This lever turns a switch's blade rotor when a spring-driven crank pin strikes it, and shows the fitter where the blades are. Take the rotor axis as centre, with angles anticlockwise from the side where the stop is. The 11.9 mm pin runs at 28 mm radius from 220 degrees (off) through dead centre at 162 to 120 (on), while the rotor turns 40 degrees the same way; the blades must stand still until the pin has passed dead centre, both ways. The lever drives a 10 mm square steel spine, set at 40 degrees when off. A fixed block, its side face about 13.6 mm from the axis and its top 6.4 mm below it, stops the rotor. The position must show above a deck 37 mm over the axis, at notches 27 mm left (off) and right (on), under a cover 90 mm up. If a blade welds, 200 N on the 140 mm handle puts 1 kN on the pin. Dry indoor use; 4,000 a year.

One flat plate can do three jobs here: take the pin, meet the stop and point to the blade position. It is laser cut from 5 mm S355, which needs no die at 4,000 a year, and zinc plated after welding to the spine.

The mouth leaves the pin 60 degrees of free travel. Closing, the pin meets its face at 160 degrees, 2 past dead centre. Opening, the other face waits at 180, which is 18 past, so the pin is well past dead centre before it moves the blades. Closing, the margin is smaller and hangs on the heel: thrown off, the rotor can come to rest on its stop, and the face then waits nearer to dead centre. With its corner straight below the tail's root, 12.7 mm to the side of the axis, the heel would leave 0.9 mm to the block; 24 mm below the axis that is 2 degrees, and the pin would meet the face at 162, dead centre itself. So the corner stands 0.5 mm further out, at 13.2 mm. The 0.4 mm left lets the rotor stop 1 degree beyond off, and the pin meets the face at 161, 1 past dead centre. Bearing play and tolerances must share that degree, 0.4 mm at the heel.

With 1 kN on a horn, 8 mm from its root, even the slimmer horn's 10.7 x 5 mm root sees about 1,000 x 8 / 95 = 84 MPa, well inside S355.

The heel meets the block's side when off, about 1 degree beyond the working travel, and the tail meets its top when on, about 2 degrees beyond. A 10.2 mm square hole fits the spine. The flag reaches 78 mm out, high above the deck but under the cover, and swings from one notch to the other.

CAD program (FreeCAD, mm):

```python
"""Fork. Opening, the crank pin strikes it 18 degrees past centre, with 3 N m against 2.3 of contact drag.
Its heel and tail meet the stop."""

import math

import FreeCAD as App
import Part
from FreeCAD import Vector

THICK = 5
SPINE = 10
BLADE_THROW = 40
CRANK_OFF = 220
CRANK_ON = 120
CRANK_R = 28
PLAY = 0.2
PIN = 12
FLAG_R = 78
FLAG_OFF = 110


def plate(points, t):
    """A flat of thickness t; a third number rounds that corner."""
    corners = [Vector(p[0], p[1], 0) for p in points]
    bends = []
    for i, p in enumerate(points):
        corner = corners[i]
        if len(p) < 3:
            bends.append([corner])
            continue
        r = p[2]
        u = (corners[i - 1] - corner).normalize()
        v = (corners[(i + 1) % len(corners)] - corner).normalize()
        half = u.getAngle(v) / 2
        setback = r / math.tan(half)
        middle = corner + (u + v).normalize() * (r / math.sin(half) - r)
        bends.append([corner + u * setback, middle, corner + v * setback])
    edges = []
    for i, bend in enumerate(bends):
        if len(bend) == 3:
            edges.append(Part.Arc(*bend).toShape())
        edges.append(Part.LineSegment(bend[-1], bends[(i + 1) % len(bends)][0]).toShape())
    outline = Part.Wire(edges)
    return Part.Face(outline).extrude(Vector(0, 0, t))


def ray(angle, *points):
    turn = App.Rotation(Vector(0, 0, 1), angle)
    turned = [turn.multVec(Vector(x, y, 0)) for x, y in points]
    return [(p.x, p.y, 1.5) for p in turned]


face, root, tip, back = PIN / 2, CRANK_R - 8, CRANK_R + 4, PIN / 2 + 9
tail = ray(BLADE_THROW, (12, -5.5), (25, -5.5), (25, 7), (12, 9))
flag = ray(FLAG_OFF, (20, -5), (FLAG_R, -2), (FLAG_R, 2), (26, 5))
mouth = ray(CRANK_ON + BLADE_THROW, (tip, -back), (tip, -face), (root, -face)) + ray(CRANK_OFF, (root, face), (tip, face), (tip, back))
heel = (tail[0][0] + 0.5, -25, 1.5)  # stops the rotor 1 degree beyond off, so that the closing pin passes dead centre first
fork = plate([*tail, *flag, *mouth, heel], THICK)

side = SPINE + PLAY
spine = Part.makeBox(side, side, THICK, Vector(-side / 2, -side / 2, 0))
spine.rotate(Vector(0, 0, 0), Vector(0, 0, 1), BLADE_THROW)
fork = fork.cut(spine)

result = fork
Part.show(result)
```
